This part is the backbone of a drone's V-tail. It joins the metal coupling at the front to both tail spars inside a foam hub.

Datum: the coupling's axis at the hub's front face. The coupling's tang is 30 mm in diameter and 14 long, and is bonded in; a 2 mm spring pin (2.3 to 2.4 across when free) through its top, 3.5 behind the datum, clocks it. The hub is 36 mm wide at the front. From 18 behind and 2.5 below the datum it has a 30 mm bore that falls 8° towards the rear.

The spars are 6 mm tubes. They start 80 behind, 21 below and 4 to each side, rise outwards in planes at 29°, and are swept back 21° in those planes. Leads run through the middle, and one goes up to a receiver 65 behind.

The tail's air load is about 16 N, 138 mm behind the datum. Keep it light, since mass here upsets the balance. 300 a year.

Three axes at odd angles have to meet in one light piece, which suits PA12 sintered from powder.

The front is a short collar that continues the hub's outer shape. Its seat is 30.4 mm wide and 14.5 mm deep, which takes the tang with room for epoxy and leaves about 2.4 mm of wall at the mouth. The clocking pin is driven through a 2.1 mm hole, which squeezes it.

Behind it a 30 mm tube with a 1 mm wall runs 80 mm down the hub's bore. So that the spars don't rest on soft foam alone, each one passes a 9.5 mm boss inside this tube, with a 6.4 mm hole for the bond. The load then goes mostly from spar to tube to coupling.

Two 15 mm cross holes lighten the tube. They lie at mid-height, where vertical bending hardly stresses it. At the first of them 16 N × 102 mm gives about 3 MPa. The open tube carries the leads, and a 10 mm hole in its top leads to the receiver.

The model, in CadQuery:

```python
"""Tail yoke. The hub's nose, and inside the hub a tube that ties the coupling to both tail spars.

x counts to the left, y aft from the drone's nose and z up from its feet; the brief's datum is at (0, 1022, 153).
"""

import math
import cadquery as cq

SIDES = (1, -1)  # left, right
BOND = 0.4
KEEPER_D = 2
TAIL_BOOM_Z = 153
COUPLING_Y = 1005
CLOCK_Z = 20.5
CLOCK_R = 6.5
TANG_D = 30
TANG_END = 31
HUB = [(1022, 18, 135, 153, 171, 2, 2), (1055, 21, 120, 146, 174, 2, 2), (1090, 23, 110, 139, 174, 2, 2), (1130, 23, 106, 134, 166, 2, 2),
       (1185, 21, 106, 130, 153, 2, 2), (1240, 17, 110, 129, 147, 2, 2), (1262, 14, 115, 129, 143, 2, 2), (1272, 10, 119, 129, 139, 2, 2),
       (1277, 3, 126, 129, 132, 2, 2)]
TAIL_Z = 130
TAIL_RISE = 29
SHELL = 1
TAIL_SPAR_AT = (5, 1102)
TAIL_SPAR_SWEEP = 21
TAIL_SPAR_D = 6
YOKE_Y, YOKE_Z, YOKE_FALL, YOKE_D, YOKE_L, GNSS_HOLE = 1040, 150.5, 8, 30, 80, 10  # the bore through the hub
GNSS_Y = 1087


def sin(angle):
    return math.sin(math.radians(angle))


def cos(angle):
    return math.cos(math.radians(angle))


def rod_x(x, y, z, d):
    return cq.Workplane("YZ", origin=(x[0], y, z)).circle(d / 2).extrude(x[1] - x[0]).val()


def rod_y(x, y, z, d):
    return cq.Workplane("XZ", origin=(x, y[0], z)).circle(d / 2).extrude(y[0] - y[1]).val()


def rod_z(x, y, z, d):
    return cq.Workplane("XY", origin=(x, y, z[0])).circle(d / 2).extrude(z[1] - z[0]).val()


def lead_in(mouth, way, d, size=0.4):
    """The chamfer at a bore's mouth."""
    return cq.Solid.makeCone(d / 2 + size, d / 2 - 0.1, size + 0.1, cq.Vector(*mouth), cq.Vector(*way))


def even(rows, count):
    """Sections at even steps, on curves that pass through the given ones and never overshoot them."""
    steps = [math.hypot(b[0] - a[0], max(abs(v - u) for u, v in zip(a[1:], b[1:]))) for a, b in zip(rows, rows[1:])]
    rates = [[(v - u) / h for u, v in zip(a, b)] for a, b, h in zip(rows, rows[1:], steps)]
    slopes = [rates[0], *([2 * p * q / (p + q) if p * q > 0 else 0 for p, q in zip(a, b)] for a, b in zip(rates, rates[1:])), rates[-1]]
    out = []
    for i in range(count):
        s, k = i * sum(steps) / (count - 1), 0
        while k < len(steps) - 1 and s > steps[k]:
            s, k = s - steps[k], k + 1
        t, h = s / steps[k], steps[k]
        out.append([(1 + 2 * t) * (1 - t) ** 2 * a + t * (1 - t) ** 2 * h * p + t * t * (3 - 2 * t) * b + t * t * (t - 1) * h * q
                    for a, b, p, q in zip(rows[k], rows[k + 1], slopes[k], slopes[k + 1])])
    return out


def ring(y, half, belly, mid, crown, below, above):
    """A rounded section across y."""
    points = []
    for angle in range(0, 360, 18):
        n, high = (above, crown - mid) if cos(angle) > 0 else (below, mid - belly)
        r = (abs(sin(angle)) ** n + abs(cos(angle)) ** n) ** (-1 / n)
        points.append(cq.Vector(half * r * sin(angle), y, mid + high * r * cos(angle)))
    return cq.Wire.assembleEdges([cq.Edge.makeSpline(points, periodic=True, parameters=list(range(21)))])


def hull(rows, count):
    return cq.Solid.makeLoft([ring(*row) for row in even(rows, count)])


def tail_frame(side):
    return cq.Location((0, 0, TAIL_Z), (0, 1, 0), side * (90 - TAIL_RISE) - 90)


YOKE = cq.Location((0, YOKE_Y, YOKE_Z), (1, 0, 0), -YOKE_FALL)
TAIL_SPAR = cq.Location((*TAIL_SPAR_AT, 0), (0, 0, 1), TAIL_SPAR_SWEEP)
COUPLING = cq.Location((0, COUPLING_Y, TAIL_BOOM_Z), (1, 0, 0), -90)


def clock_hole(d):
    """The hole of the pin that clocks the tail, about the coupling's axis."""
    return rod_y(0, (-CLOCK_R, -30), CLOCK_Z, d).moved(COUPLING)


def hub_bore(d, along):
    return rod_y(0, along, 0, d).moved(YOKE)


def spar_rod(side, along, d):
    return rod_x(along, 0, 0, d).moved(tail_frame(side) * TAIL_SPAR)


def yoke_room():
    return cq.Workplane("XY", origin=(0, 1000, 0)).box(2 * HUB[1][1], YOKE_Y - 1000, 400, centered=(True, False, False))


def gnss_hole():
    return rod_z(0, GNSS_Y - YOKE_Y - 4, (0, 50), GNSS_HOLE).moved(YOKE)


seat = COUPLING_Y + TANG_END + 0.5
yoke = (
    cq.Workplane(obj=hull(HUB, 26))
    .intersect(yoke_room())
    .union(hub_bore(YOKE_D, (-3, YOKE_L)))
    .cut(hub_bore(YOKE_D - 2 * SHELL, (-8, YOKE_L + 1)))
    .cut(rod_y(0, (1000, seat), TAIL_BOOM_Z, TANG_D + BOND))
)
for y in (18, 38):
    yoke = yoke.cut(rod_x((-20, 20), y, 0, 15).moved(YOKE))
for side in SIDES:
    yoke = yoke.union(spar_rod(side, (-5, 30), TAIL_SPAR_D + 3.5).intersect(hub_bore(YOKE_D - 1, (0, YOKE_L))))
for side in SIDES:
    yoke = yoke.cut(spar_rod(side, (0, 70), TAIL_SPAR_D + BOND))
yoke = (
    yoke.cut(gnss_hole())
    .cut(lead_in((0, HUB[0][0], TAIL_BOOM_Z), (0, 1, 0), TANG_D + BOND))
    .cut(clock_hole(KEEPER_D + 0.1))
)

result = yoke
```
